- Keeps two upright 10 mm brackets parallel. Between them a screw jack rocks on two stub pins.
- The brackets' inner faces are 140 mm apart.
- Datum: the pins' axis. Each bracket has a 10 mm vent hole at this part's centre, 27 mm forward and 122 mm below.
- Load: each pin carries 10.5 kN with an offset of 18.5 mm from its bracket, which twists the bracket sideways with 194 N m.
- In front, a 30 mm screw swings about the pins' axis, down to 36 degrees from straight down.
- Below, another moving part comes up to 158 mm under the axis.
- Used in rain. 150 a year.

The twist of each bracket is 194 N m, and a spacer on a thin bolt would do little against it. I want a section that is stiff both ways and offers a long weld, and a rectangular tube is that with a single saw cut at each end.

The swinging screw limits its depth and the part below limits its height. A 25 x 50 mm tube, set upright, stays about 9 mm clear of the screw and 11 mm clear below. With 3 mm walls its weak direction has 3,000 mm³, so even if it took the whole twist alone, the stress would be 65 MPa.

It is S355, cut 140 mm long and welded between the brackets. Their vent holes open into it, so it needs no hole of its own to let the air out. But left open, they would let in rain that can't run out: it could stand 17 mm deep below the holes and rust the bare inside. So both vent holes are closed with 10 mm ribbed plastic plugs, pushed in from the brackets' outer faces once the paint and the tube's inside are dry. The plugs are bought parts, and the model, which is of the tube alone, doesn't have them.

The model, in build123d:

```python
"""Bracket tie.

It runs along z, from one bracket's inner face at z = 0 to the other's; x points forward and y up.
The pins' axis lies at x = -27, y = 122.
Plugs close the brackets' vent holes after painting, and keep rain out of it.
"""

from build123d import *

LEG_W = 30
LEG_X = 95
LEG_WALL = 3
LEG_R = 5
LEG_IN = LEG_X - LEG_W / 2
BRACKET_T = 10
TIE_H = 50
TIE_D = 25
UP = (0, 0, 1)
CUT = Mode.SUBTRACT


def rounded(w, h, r, z0, z1, at=(0, 0), mode=Mode.ADD):
    with BuildSketch(Plane.XY.offset(z0)) as face:
        with Locations(at):
            RectangleRounded(w, h, r)
    extrude(face.sketch, amount=z1 - z0, dir=UP, mode=mode)


def box_tube(w, h, wall, r, length):
    rounded(w, h, r, 0, length)
    rounded(w - 2 * wall, h - 2 * wall, r - wall, 0, length, mode=CUT)


TIE_L = 2 * (LEG_IN - BRACKET_T)

with BuildPart() as tie:
    box_tube(TIE_D, TIE_H, LEG_WALL, LEG_R, TIE_L)

result = tie.part
```
